The pipetting rod is raised and lowered by a gear on a stepper motor's shaft. The rod is round, 6 mm across, in hardened stainless, with a rack of module 0.5 and 20° cut into its back. Its pitch line is 2.5 mm from the rod's axis, and the teeth are only about 3.3 wide there.

The motor's shaft is 5 mm with a flat and crosses 7.5 mm behind the rod's axis. Seen along the shaft, with zero at the rod's axis, the motor's pilot ends at -12, the shaft at +6 and the free space at +7. The bore around the gear is 15 mm.

Pressing on a tip takes 44 N at the rack; the motor can reach 68. Speed is up to 250 mm/s, thousands of strokes, greased. The gear must come off the shaft again. Plan for thirty a year.

Shaft and pitch line are 5 mm apart, so module 0.5 gives 20 teeth.

The rack carries only about 3.3 mm of width. At 68 N the tooth root sees 68 / (3.3 x 0.5 x 0.32), some 130 MPa, which is modest for steel. Wear against a hardened rack decides instead, so I use 16MnCr5 with case-hardened teeth. The bore is ground after hardening, to run true.

The teeth are 6 wide, so they cover the rack even if the gear sits a little aside. They are thinned by 0.04 for backlash. The tip diameter of 11 turns freely in the 15 mm bore.

A hub 8 long lies on the motor's side and stops 1 mm short of the pilot. At 8.5 it is smaller than the 8.75 root circle, so the hob runs out over it. It stays soft for an M3 set screw, which bears on the shaft's flat.

CAD program (FreeCAD, mm):

```python
"""Pinion. Case-hardened involute teeth from z = 0 up, which run greased; the soft hub below takes a set screw.
z runs along the shaft, away from the motor; z = 0 lies at -3 as measured from the rod's axis, so the teeth are centred on the rod."""

import math
import FreeCAD as App
import Part
from FreeCAD import Vector

UP, DOWN, RIGHT = Vector(0, 0, 1), Vector(0, 0, -1), Vector(1, 0, 0)

LEAD_IN = 0.3
MODULE, PINION_TEETH, PRESSURE_ANGLE, BACKLASH = 0.5, 20, 20, 0.04
PINION_FACE = 6
PINION_HUB = (8.5, 8)
PINION_R = MODULE * PINION_TEETH / 2
Z_MOTOR = dict(shaft=5)


def hole(shape, mouth, way, d, depth, lead_in=0):
    """A hole in a face that looks toward way."""
    inward = way * -1
    shape = shape.cut(Part.makeCylinder(d / 2, depth, mouth, inward))
    if lead_in:
        shape = shape.cut(Part.makeCone(d / 2 + lead_in, d / 2, lead_in, mouth, inward))
    return shape


RACK_PITCH = math.pi * MODULE

base, root, tip = PINION_R * math.cos(math.radians(PRESSURE_ANGLE)), PINION_R - 1.25 * MODULE, PINION_R + MODULE
involute = lambda r: math.tan(math.acos(base / r)) - math.acos(base / r)
half = lambda r: (RACK_PITCH / 2 - BACKLASH) / (2 * PINION_R) + involute(PINION_R) - involute(max(r, base))
polar = lambda r, angle: Vector(r * math.cos(angle), r * math.sin(angle), 0)
radii = [base + (tip - base) * k / 4 for k in range(5)]


def flank(points):
    curve = Part.BSplineCurve()
    curve.interpolate(points)
    return curve.toShape()


step = 2 * math.pi / PINION_TEETH
edges = []
for i in range(PINION_TEETH):
    a = i * step
    rising = [polar(r, a - half(r)) for r in radii]
    falling = [polar(r, a + half(r)) for r in reversed(radii)]
    foot = polar(root, a + half(base))
    edges += [
        Part.LineSegment(polar(root, a - half(base)), rising[0]).toShape(),
        flank(rising),
        Part.Arc(rising[-1], polar(tip, a), falling[0]).toShape(),
        flank(falling),
        Part.LineSegment(falling[-1], foot).toShape(),
        Part.Arc(foot, polar(root, a + step / 2), polar(root, a + step - half(base))).toShape(),
    ]

pinion = Part.Face(Part.Wire(edges)).extrude(UP * PINION_FACE)
hub = Part.makeCylinder(PINION_HUB[0] / 2, PINION_HUB[1], Vector(0, 0, -PINION_HUB[1]))
pinion = pinion.fuse(hub).removeSplitter()
pinion = hole(pinion, Vector(0, 0, -PINION_HUB[1]), DOWN, Z_MOTOR["shaft"], PINION_HUB[1] + PINION_FACE, LEAD_IN)
pinion = hole(pinion, Vector(PINION_HUB[0] / 2, 0, -PINION_HUB[1] / 2), RIGHT, 3, PINION_HUB[0] / 2)

result = pinion
Part.show(result)
```
